- Job: close a rear corner of a drone's body between two arm mounts, and come out sideways so that a dealer can reach the power plugs behind it.
- Datum: the middle of the opening, on the wall's outer face.
- A lower plate and an upper deck lie 88 mm apart, 44 mm below and above the datum. Both stay in place when the wall is removed.
- Each has two 3.4 mm holes for M3 screws driven from outside the body, 11 mm either side of the middle and 10 mm inward of the outer face.
- The arm mounts leave 68 mm free to one side of the middle and 70 mm to the other.
- Load: handling and hose spray only; the arm mounts carry the flight loads.
- Fertiliser dust and daily rinsing.
- 600 a year.

The screws come from above and below, so the wall needs threads that face both plates. I cut it by laser from 1.5 mm 5052 sheet, which bends well and resists corrosion, and fold a flap inward at top and bottom. No tool has to be paid for at 600 a year.

The web is 133 mm long, which leaves room at both arm mounts. It stands 0.3 mm short of each plate, so only the flaps touch. The flaps measure 87.7 mm over their outer faces, give or take 0.2 mm. At 88 mm they would fill the whole opening: the wall would have no play to slide in, and would jam if a bend came out a little high. This height leaves 0.1 to 0.5 mm of play, which the screws close by drawing plates and flaps together. Each flap is 36 mm wide and 16 mm deep, with two 4.2 mm holes for M3 clinch nuts. At 10 mm from the outer face, a nut's 6.3 mm body stays nearly 4 mm clear of the bend. Notches 39 mm wide free the ends of each bend, so the sheet doesn't tear there. The inside radius equals the sheet's thickness.

The part in build123d (millimetres):

```python
"""Rear wall."""

from build123d import *

CLINCH_HOLE = {3: 4.2, 5: 6.4}
PLATE_T = 2
PLATE_Z, DECK_Z = 420, 510  # undersides of the lower plate and of the two decks
FLOOR_Z = PLATE_Z + PLATE_T
FRAME_H = DECK_Z - FLOOR_Z
WALL_T = 1.5
WALL_L = 133
WALL_GAP, FLAP_W, FLAP_L, FLAP_HOLE, FLAP_PITCH = 0.3, 36, 16, 10, 22  # their screwed flaps let them come out for service
FLAPS_H = FRAME_H - 0.3  # over both flaps, with play to slide in between the plates


def outline(points, plane=Plane.XY):
    """A closed figure through (u, v) points; a third value rounds that corner."""
    turning = sum(a[0] * b[1] - a[1] * b[0] for a, b in zip(points, [*points[1:], points[0]]))
    with BuildSketch(plane) as figure:
        Polygon(*[p[:2] for p in (points if turning > 0 else points[::-1])], align=None)
        for u, v, radius in (p for p in points if len(p) == 3):
            fillet(figure.vertices().sort_by_distance((u, v, 0))[0], radius)
    return figure.sketch


FLAP_XS = (-FLAP_PITCH / 2, FLAP_PITCH / 2)
WALL_FLAT = FLAPS_H / 2 - 2 * WALL_T  # from the middle to where the bends begin


def wall_web(holes):
    with BuildSketch() as web:
        Rectangle(WALL_L, FRAME_H - 2 * WALL_GAP)
        with GridLocations(0, FRAME_H, 1, 2):
            Rectangle(FLAP_W + 2 * WALL_T, FRAME_H - 2 * WALL_FLAT, mode=Mode.SUBTRACT)  # frees the bends
        for place in holes:
            with Locations(place):
                Circle(CLINCH_HOLE[3] / 2, mode=Mode.SUBTRACT)
    return web.sketch


holes = []

half, t = FLAPS_H / 2, WALL_T
flap = [(WALL_FLAT - 1, 0), (half, 0, 2 * t), (half, FLAP_L), (half - t, FLAP_L), (half - t, t, t), (WALL_FLAT - 1, t)]
with BuildPart() as wall:
    extrude(wall_web(holes), amount=t)
    for side in (-1, 1):
        extrude(outline([(side * p[0], *p[1:]) for p in flap], Plane.YZ), amount=FLAP_W / 2, both=True)
    with Locations(*[Pos(x, 0, FLAP_HOLE) * Rot(90, 0, 0) for x in FLAP_XS]):
        Cylinder(CLINCH_HOLE[3] / 2, 2 * FRAME_H, mode=Mode.SUBTRACT)

result = wall.part
```
